Background: this part joins a prosthetic knee to the shin tube. The clinic tilts it to align the leg and turns the tube to set toe-out.

Distances run along the tube's axis from the base of the knee's dome.
- Knee side: a dome of 22 mm radius centred at -12 mm, with a four-sided pyramid that ends at 18.5 mm, 18.4 mm across its corners. The flanks lean 14 degrees: they are 16.5 mm apart at its end and closer towards the dome.
- Four M8 x 14 set screws, square to the flanks, meet them at 14 mm.
- Tilt: 7 degrees each way.
- Tube: aluminium, 30 mm outside, 2 mm wall, free to turn when slackened, then held by one M5 x 16 cap screw.
- Load: 150 N m of bending and the twist of walking.
- Sweat and rain; light.
- 1,500 a year.

Tilted by 7 degrees, the pyramid's tip moves 3.7 mm sideways and reaches 12.7 mm from the axis. A 27 mm bore clears it. Round that, a 42 mm collar leaves 7.5 mm of wall for the slanted M8 threads. Its edge is a spherical seat that rests on the dome.

The bore steps to 30.05 mm at 22 mm, beyond the pyramid's tip, and the ledge stops the tube there. The tube sits 28 mm deep, nearly its own diameter, to carry the 150 N m.

To grip, the wall must give: it is 3 mm thick and slit for 24 mm on one side. A lug at the open end, where the slit closes most easily, holds the M5 screw close beside the tube.

Most of it is round, so it is turned from 7075-T6, with a ring that is milled down to the lug. The slanted threads are drilled in a jig. It is anodised.

The part in build123d (millimetres):

```python
"""Tube clamp."""

import math
from collections import namedtuple
from build123d import *

Y = Vector(0, 1, 0)
PITCH = {1.6: 0.35, 2: 0.4, 3: 0.5, 4: 0.7, 5: 0.8, 6: 1, 8: 1.25, 10: 1.5}
DRILL_POINT = 140
Drilling = namedtuple("Drilling", "at along d depth flat ream sink thread pitch thread_depth", defaults=(False, False, 0, 0, 0, 0))


def tapped(at, along, thread, thread_depth, pitch=None, run_out=2, **more):
    pitch = pitch or PITCH[thread]
    return Drilling(at, along, round(thread - pitch, 2), thread_depth + run_out * pitch, thread=thread, pitch=pitch, thread_depth=thread_depth, **more)


def tan(angle):
    return math.tan(math.radians(angle))


def leg(hypotenuse, other):
    return math.sqrt(hypotenuse**2 - other**2)


DOME_R, DOME_D, DOME_RIM = 22, 34, 2
DOME_Z = DOME_RIM - leg(DOME_R, DOME_D / 2)
PYRAMID_H = 18.5
PYRAMID_W = 16.5
PYRAMID_SLANT = 14
RECEIVER_D, RECEIVER_BORE, RECEIVER_RIM, RECEIVER_TOP = 42, 27, 3.5, 21
SET_SCREW_Z = 14
SET_SCREW_TIP = PYRAMID_W / 2 - (PYRAMID_H - SET_SCREW_Z) * tan(PYRAMID_SLANT)
SET_SCREW_AXES = [Rot(0, 0, 90 * k) * Pos(SET_SCREW_TIP, 0, SET_SCREW_Z) * Rot(0, 90 + PYRAMID_SLANT, 0) for k in range(4)]
SET_SCREW_HOLES = [tapped((a * Pos(0, 0, 16)).position, -Plane(a).z_dir, 8, 12.5, run_out=0.5) for a in SET_SCREW_AXES]
RECEIVER_SEAT = [(leg(DOME_R, RECEIVER_RIM - DOME_Z), RECEIVER_RIM), (RECEIVER_BORE / 2, DOME_Z + leg(DOME_R, RECEIVER_BORE / 2), DOME_R)]
RECEIVER_LIP = [(RECEIVER_D / 2 - 1.5, RECEIVER_RIM), (RECEIVER_D / 2, RECEIVER_RIM + 1.5, 1.5)]
TUBE_STOP = 22
CLAMP_D, CLAMP_END, CLAMP_BORE = 36, 50, 30.05
CLAMP_LUG_X, CLAMP_LUG_W, CLAMP_LUG_H = -24.5, 17, 12
CLAMP_SLIT, CLAMP_SLIT_L = 2.5, 24
PINCH_X, PINCH_Z = -20.3, CLAMP_END - CLAMP_LUG_H / 2
CLAMP_OUT = [*RECEIVER_LIP, (RECEIVER_D / 2, RECEIVER_TOP - 1), (RECEIVER_D / 2 - 1, RECEIVER_TOP), (CLAMP_D / 2, RECEIVER_TOP), (CLAMP_D / 2, CLAMP_END)]
CLAMP_IN = [*RECEIVER_SEAT, (RECEIVER_BORE / 2, TUBE_STOP), (CLAMP_BORE / 2, TUBE_STOP), (CLAMP_BORE / 2, CLAMP_END - 0.5), (CLAMP_BORE / 2 + 0.5, CLAMP_END)]
PINCH_HOLES = [Drilling((PINCH_X, 13, PINCH_Z), -Y, 9, 13 - CLAMP_LUG_W / 2 + 0.5, flat=True), Drilling((PINCH_X, CLAMP_LUG_W / 2 - 0.5, PINCH_Z), -Y, 5.5, CLAMP_LUG_W / 2 - 1.5),
               tapped((PINCH_X, -CLAMP_SLIT / 2, PINCH_Z), -Y, 5, 9.5, run_out=1)]


def outline(corners, plane=Plane.XZ):
    with BuildSketch() as sketch:
        with BuildLine():
            for a, b in zip(corners, [*corners[1:], corners[0][:2]]):
                if len(b) == 3:
                    RadiusArc(a[:2], b[:2], -b[2])
                elif math.dist(a[:2], b) > 1e-6:
                    Line(a[:2], b)
        make_face()
    return plane * sketch.sketch


def backward(corners):
    ends = corners[::-1]
    return [ends[0][:2], *((*b[:2], -a[2]) if len(a) == 3 else b[:2] for a, b in zip(ends, ends[1:]))]


def half_section(outside, inside=None):
    """What is revolved about Z: both contours run upward."""
    return outline([*outside, *backward(inside or [(0, outside[0][1]), (0, outside[-1][1])])])


def drill(holes):
    for h in holes:
        r = (h.thread or h.d) / 2
        mouth = [(h.sink / 2, 0), (r, h.sink / 2 - r)] if h.sink else [(r, 0)]
        thread = [(r, h.thread_depth), (h.d / 2, h.thread_depth)] if h.thread else []
        point = 0 if h.flat else h.d / 2 / tan(DRILL_POINT / 2)
        shape = outline([(0, 0), *mouth, *thread, (h.d / 2, h.depth), (0, h.depth + point)])
        revolve(Plane(h.at, z_dir=h.along).location * shape, Axis(h.at, h.along), mode=Mode.SUBTRACT)


def clamp_collar():
    with BuildSketch(Plane.XY.offset(CLAMP_END)) as collar:
        Circle(CLAMP_D / 2)
        Rectangle(-CLAMP_LUG_X, CLAMP_LUG_W, align=(Align.MAX, Align.CENTER))
        fillet(collar.vertices().group_by(Axis.X)[1], 4.5)
        fillet(collar.vertices().group_by(Axis.X)[0], 1.5)
    return collar.sketch


with BuildPart() as clamp:
    revolve(half_section(CLAMP_OUT), Axis.Z)
    extrude(clamp_collar(), -CLAMP_LUG_H)
    revolve(half_section(CLAMP_IN), Axis.Z, mode=Mode.SUBTRACT)
    with BuildSketch(Plane.YZ):
        with Locations((0, CLAMP_END)):
            SlotOverall(2 * CLAMP_SLIT_L, CLAMP_SLIT, rotation=90)
    extrude(amount=CLAMP_LUG_X, mode=Mode.SUBTRACT)
    drill(SET_SCREW_HOLES + PINCH_HOLES)

result = clamp.part
```
